On the swivelling head of a pool robot, this part feels whether the robot moves: at 0.27 m/s the water must lay it back so that it catches a fixed post, and at rest a float rights it with about 2 N mm so that it passes over. Distances are from the head's vertical axis and from the horizontal pivot line that crosses it. A 6 mm steel pin on that line comes out of a boss that ends at 71.6 mm and reaches to 85 mm; the posts, 9 mm across, stand at 94 mm and end 0.5 mm above the line. The float, 48.8 mm across, sits 18 mm out and 82.5 mm up, and grips a 2.4 mm web by two opposite tabs, 22° wide, of 28 mm radius. Someone may lift the robot by it with 60 N, in sun and chlorine; 30,000 a year.

Flow must beat the float clearly. A round head of 33.5 mm radius catches about 0.14 N at 0.27 m/s; at 82.5 mm that is about 12 N mm against 2.

The hub's outer end is cut to a half round, 1.5 mm above the pivot line at its lips. Upright, it clears the post by 1 mm; from about 8° of lean its trailing side dips below the post's top and catches. A shallow hollow of 13 mm radius underneath makes a ramp, so that the post's push helps the pawl off.

ASA stands the sun. A 2.4 mm web with a 5.6 mm high rim keeps the weight down, and the neck is solid near the hub, where 60 N gives about 36 MPa. That is close to the limit, so lifting needs a test. The pin is pressed 13 mm into the 14 mm hub.

The float goes through two notches and turns by 30° against ribs. Detents on springy tongues hold it, so it needs no screws.

CAD program (CadQuery, mm):

```python
"""Vane, drawn lying flat: x runs out along the pivot line from the head's vertical axis, y is up when the vane stands, and z goes through its thickness."""

from math import cos, radians, sin, tan
import cadquery as cq

FINE_DRAFT = 0.6  # ribs, bosses and bores
PLAY = 0.2  # a side, in moulded running fits
HUB_D, HUB_FROM, HUB_TO, PAWL_TO = 14, 72, 87.5, 96
PAWL_LIP, PAWL_BORE, PAWL_DROP = 1.5, 26, 10  # the shallow hollow is a ramp for the post's rim: its push offsets the friction that it causes, so the float can lift the pawl off
PIVOT_D = 6
PIVOT_L = 32
PIVOT_FROM = 53
VANE_T, VANE_RIM_W, VANE_RIM_H, VANE_HEAD_R, FLOAT_AT = 2.4, 2.4, 5.6, 33.5, (18, 82.5)
NECK_BACK = [((83.5, 0), 0), ((82.5, 32), 5), ((75.5, 63), 22), ((57, 93), 43)]  # points of the neck's edges, and the way that each faces
NECK_FRONT = [((37, 44.5), 248), ((60, 28.5), 222), ((70.5, 14), 209), ((75.5, 0), 197)]
FLOAT_D = 48.8
TAB_R = 28
TAB_ANGLE = 74
TAB_ARC = 22
BAYONET = 30
DETENT_H, DETENT_W, DETENT_SLOT = 0.6, 2.6, 1.2


def slope(angle):
    return tan(radians(angle))


def polar(r, angle, centre=(0, 0)):
    return centre[0] + r * cos(radians(angle)), centre[1] + r * sin(radians(angle))


def sector(inner, outer, middle, arc):
    """Part of a ring about the float's axis."""
    a, b = middle - arc / 2, middle + arc / 2
    return (
        cq.Workplane("XY", origin=(*FLOAT_AT, 0))
        .moveTo(*polar(inner, a))
        .lineTo(*polar(outer, a))
        .threePointArc(polar(outer, middle), polar(outer, b))
        .lineTo(*polar(inner, b))
        .threePointArc(polar(inner, middle), polar(inner, a))
        .close()
    )


def vane_outline(inset):
    """The round head on its swept neck; with an inset, the web inside its rim."""
    leave, join = 66, 262  # where the neck's two edges meet the head
    r, tangent = VANE_HEAD_R - inset, lambda angle: polar(1, angle + 90)
    back, front = ([polar(-inset, facing, at) for at, facing in edge] for edge in (NECK_BACK, NECK_FRONT))
    return (
        cq.Workplane("XY")
        .moveTo(*back[0])
        .spline([*back[1:], polar(r, leave, FLOAT_AT)], tangents=[tangent(NECK_BACK[0][1]), tangent(leave)], includeCurrent=True)
        .threePointArc(polar(r, (leave + join) / 2, FLOAT_AT), polar(r, join, FLOAT_AT))
        .spline(front, tangents=[tangent(join), tangent(NECK_FRONT[-1][1])], includeCurrent=True)
        .close()
    )


hole, heel = FLOAT_D / 2 + PLAY + 0.1, NECK_BACK[0][0][0]
notch, notch_arc = TAB_ANGLE + BAYONET, TAB_ARC + 4
root, free = TAB_ANGLE - TAB_ARC / 2 + 1, notch - notch_arc / 2
ridge = (
    cq.Workplane("YZ", origin=(hole + 0.8, 0, 0))
    .polyline([(-DETENT_W / 2, VANE_T / 2), (DETENT_W / 2, VANE_T / 2), (0, VANE_T / 2 + DETENT_H)])
    .close()
    .extrude(TAB_R - hole - 0.8)
)
web = vane_outline(VANE_RIM_W).extrude(VANE_RIM_H).cut(cq.Workplane("XY").box(2 * PAWL_TO, 2 * HUB_D, 4 * VANE_RIM_H))

vane = vane_outline(0).extrude(VANE_RIM_H / 2, both=True)
vane = vane.cut(web.translate((0, 0, VANE_T / 2))).cut(web.translate((0, 0, -VANE_T / 2 - VANE_RIM_H)))

# hub, blended to the neck; its end is cut to a hollow half round, the pawl
blend = (
    cq.Workplane("XY")
    .moveTo(heel - 2, 0)
    .lineTo(heel + 3.5, 0)
    .lineTo(heel + 3.5, HUB_D / 2 - 0.7)
    .threePointArc((heel + 1, HUB_D / 2 + 0.6), (heel - 0.1, HUB_D / 2 + 4))
    .lineTo(heel - 2, HUB_D / 2 + 4)
    .close()
    .extrude(VANE_RIM_H / 2, both=True)
)
hub = cq.Workplane("YZ", origin=(HUB_FROM, 0, 0)).circle(HUB_D / 2).extrude(PAWL_TO - HUB_FROM)
pivot = cq.Workplane("YZ", origin=(HUB_FROM, 0, 0)).circle((PIVOT_D - 0.05) / 2).extrude(PIVOT_FROM + PIVOT_L - HUB_FROM)
pawl_l = PAWL_TO - HUB_TO
hollow = cq.Workplane(
    obj=cq.Solid.makeCone(
        PAWL_BORE / 2 + pawl_l * slope(FINE_DRAFT),
        PAWL_BORE / 2,
        pawl_l,
        cq.Vector(PAWL_TO, -PAWL_DROP, 0),
        cq.Vector(-1, 0, 0),
    )
)
below_pawl = (
    cq.Workplane("XY")
    .polyline([(HUB_TO, PAWL_LIP), (PAWL_TO + 1, PAWL_LIP + 0.1), (PAWL_TO + 1, -HUB_D), (HUB_TO, -HUB_D)])
    .close()
    .extrude(HUB_D, both=True)
)
vane = vane.union(blend).union(hub).cut(pivot).cut(hollow).cut(below_pawl)

# bayonet for the float: notches, stop ribs, and a detent on a springy tongue beside each notch
vane = vane.cut(cq.Workplane("XY", origin=(*FLOAT_AT, 0)).circle(hole).extrude(VANE_RIM_H, both=True))
for turn in (0, 180):
    vane = (
        vane.cut(sector(FLOAT_D / 2 - 1, TAB_R + 0.4 + DETENT_SLOT, notch + turn, notch_arc).extrude(VANE_T, both=True))
        .cut(sector(TAB_R + 0.4, TAB_R + 0.4 + DETENT_SLOT, (root + notch) / 2 + turn, notch - root).extrude(VANE_T, both=True))
        .union(sector(FLOAT_D / 2 + 0.6, VANE_HEAD_R - 1, TAB_ANGLE - TAB_ARC / 2 - 2.2 + turn, 4).extrude(VANE_RIM_H / 2 + 0.6))
        .union(ridge.rotate((0, 0, 0), (0, 0, 1), free - 3.1 + turn).translate((*FLOAT_AT, 0)))
    )

result = vane
```
